This part closes the front of a robot's scrubbing head and holds the bearing of its brush shaft. Measured from the outside of the head's 5 mm end wall, which is printed and varies by a few tenths, the gearmotor's face lies 5 mm behind, with a centring boss 19 mm across and 2 mm high and four M3 threads on a 28 mm circle; the wall has a 21.9 mm hole, and a rubber gasket on it is 3 mm thick and seals at 2.4 mm. The shaft has a 16 mm sleeve from 3 to 23 mm, takes a 16 × 5 mm bearing from 25.5 mm and has a sealing surface up to 37 mm; the brush's tip at 127 mm may be pushed with 100 N along or across, spray hits it all day, and 100 are made a year.

Bearings and motor must share one axis, and a printed wall can't be trusted to give it. So a 21.5 mm spigot passes through the wall, stands on the motor's own face and centres on its boss. The flange starts 2.4 mm in front of the wall, and the gasket takes up the wall's scatter.

I turn it from 6061-T6 and paint it. The bore is 18 mm, which clears the sleeve. The first bearing goes in from the front against a shoulder with a 14 mm hole, so scrubbing thrust goes into this part and not into the motor's shaft. A second 16 × 5 mm bearing sits 30 mm in front of it. The 16 mm seat is one straight bore for both, runs on to the front end at 66 mm and also holds a 4 mm lip seal.

The barrel is 22 mm outside, because the M3 heads on their 28 mm circle leave just 22.5 mm. At its root, 100 N × 121 mm on 577 mm³ gives 21 N/mm². The flange is 38 mm across, enough to press the gasket outside the screws. The screws are set in sealant, or water would creep under their heads and down their holes.

The second bearing keeps most of a sideways push off the motor. One ball bearing can't stop the shaft from tilting, so with the first alone 100 N at the tip, 99 mm beyond its middle, would load the motor's shaft with about 100 N × 99 / 33 = 300 N at the motor's face, more than most gearmotors of this size allow. With two, the tip stands 69 mm beyond the front one. The shaft still bends between them, which passes on at most half of the push's moment: 100 N × 69 / 2 / 33 = 105 N at the motor's face. I ask the motor's designer for a gearmotor that allows this.

Of the shaft's designer I ask that bearing seat and sealing surface run on to 67 mm instead of 37 mm, and that the circlip sits in front of the second bearing, at 60.5 mm, because pliers can't reach it deep in the bore. A spacer tube between the inner rings, 25 mm long and 9.5 mm outside, then hands the thrust on to the first bearing and the shoulder.

The part in build123d (millimetres):

```python
"""Nose. Scrubbing thrust goes from the brush shaft through its circlip and the bearings into the nose's shoulder, and not into the motor's shaft."""

from collections import namedtuple
from math import cos, radians, sin, tan
from build123d import *

SEAT = 0.01
NOSE_T = 5
BRUSH_PCD = 28
BRUSH_BOSS = 19
NOSE_L = 66
NOSE_BARREL = 22
NOSE_FLANGE = (38, 6)
NOSE_BEARING = (16, 5)
NOSE_BEARING_PITCH = 30  # from the first bearing to the second, which keeps the shaft from tilting
NOSE_GASKET_GAP = 2.4
NOSE_SPIGOT = 21.5
NOSE_SEAL_W = 4
Z = Vector(0, 0, 1)
Drilled = namedtuple("Drilled", "at along d depth tap tap_depth sink ream", defaults=(0, 0, 0, 0))


def outline(corners):
    """A face through corners (x, y) or (x, y, radius)."""
    points, legs = [Vector(*c[:2]) for c in corners], []
    for k, (corner, p) in enumerate(zip(corners, points)):
        if len(corner) > 2 and corner[2]:
            a, b = (points[k - 1] - p).normalized(), (points[(k + 1) % len(points)] - p).normalized()
            half = radians(a.get_angle(b)) / 2
            legs.append([p + a * (corner[2] / tan(half)), p + (a + b).normalized() * (corner[2] / sin(half) - corner[2]), p + b * (corner[2] / tan(half))])
        else:
            legs.append([p])
    edges = []
    for leg, after in zip(legs, legs[1:] + legs[:1]):
        if len(leg) == 3:
            edges.append(Edge.make_three_point_arc(*leg))
        if (after[0] - leg[-1]).length > 1e-6:
            edges.append(Edge.make_line(leg[-1], after[0]))
    return Face(Wire(edges))


def turned(profile, plane=Plane.XY, mode=Mode.ADD):
    """Revolves a profile of (radius, height) corners about the plane's normal."""
    return revolve(plane * (Plane.XZ * outline(profile)), axis=Axis(plane.origin, plane.z_dir), mode=mode)


def polar(r, angle, z=0):
    return Vector(r * cos(radians(angle)), r * sin(radians(angle)), z)


def angles(count, start=0):
    return [start + 360 * k / count for k in range(count)]


def clear(at, along, d, wall, sink=0):
    return Drilled(Vector(at), Vector(along), d, wall + 1, sink=sink)


def drill(holes):
    """Cuts the holes, with their threads and countersinks, out of the part being built."""
    tools = []
    for h in holes:
        r = (h.ream or h.d) / 2
        mouth = [(h.tap / 2, -0.2), (h.tap / 2, h.tap_depth), (r, h.tap_depth)] if h.tap else [(h.sink / 2, -0.2), (h.sink / 2, 0), (r, h.sink / 2 - r)] if h.sink else [(r, -0.2)]
        section = Plane(h.at, z_dir=h.along) * (Plane.XZ * outline([(0, -0.2), *mouth, (r, h.depth), (0, h.depth + 0.6 * r)]))
        tools.append(Solid.revolve(section, 360, Axis(h.at, h.along)))
    add(tools, mode=Mode.SUBTRACT)


NOSE_SEAT = NOSE_L - NOSE_SEAL_W - 1.5 - NOSE_BEARING[1] - NOSE_BEARING_PITCH  # the first bearing's; the circlip lies in the 1.5 mm before the seal
NOSE_HOLES = [clear(polar(BRUSH_PCD / 2, a, NOSE_GASKET_GAP), Z, 3.4, NOSE_FLANGE[1]) for a in angles(4, 45)]


def nose_profile():
    """z = 0 is the body's end. The spigot passes its wall, stands on the motor's face and centres on the motor's boss; both bearings go in from the front, the first against a shoulder."""
    pilot, seat, rim, barrel = BRUSH_BOSS / 2 + SEAT, (NOSE_BEARING[0] - SEAT) / 2, NOSE_FLANGE[0] / 2, NOSE_BARREL / 2
    return [(pilot + 0.3, -NOSE_T), (NOSE_SPIGOT / 2, -NOSE_T), (NOSE_SPIGOT / 2, NOSE_GASKET_GAP), (rim, NOSE_GASKET_GAP), (rim, NOSE_FLANGE[1] - 1), (rim - 1, NOSE_FLANGE[1]), (barrel, NOSE_FLANGE[1]),
            (barrel, NOSE_L - 2), (barrel - 2, NOSE_L), (seat + 0.3, NOSE_L), (seat, NOSE_L - 0.3), (seat, NOSE_SEAT), (7, NOSE_SEAT), (7, NOSE_SEAT - 1.5), (9, NOSE_SEAT - 1.5), (9, 3 - NOSE_T),
            (pilot, 3 - NOSE_T), (pilot, 0.3 - NOSE_T)]


with BuildPart() as nose:
    turned(nose_profile())
    drill(NOSE_HOLES)

result = nose.part
```
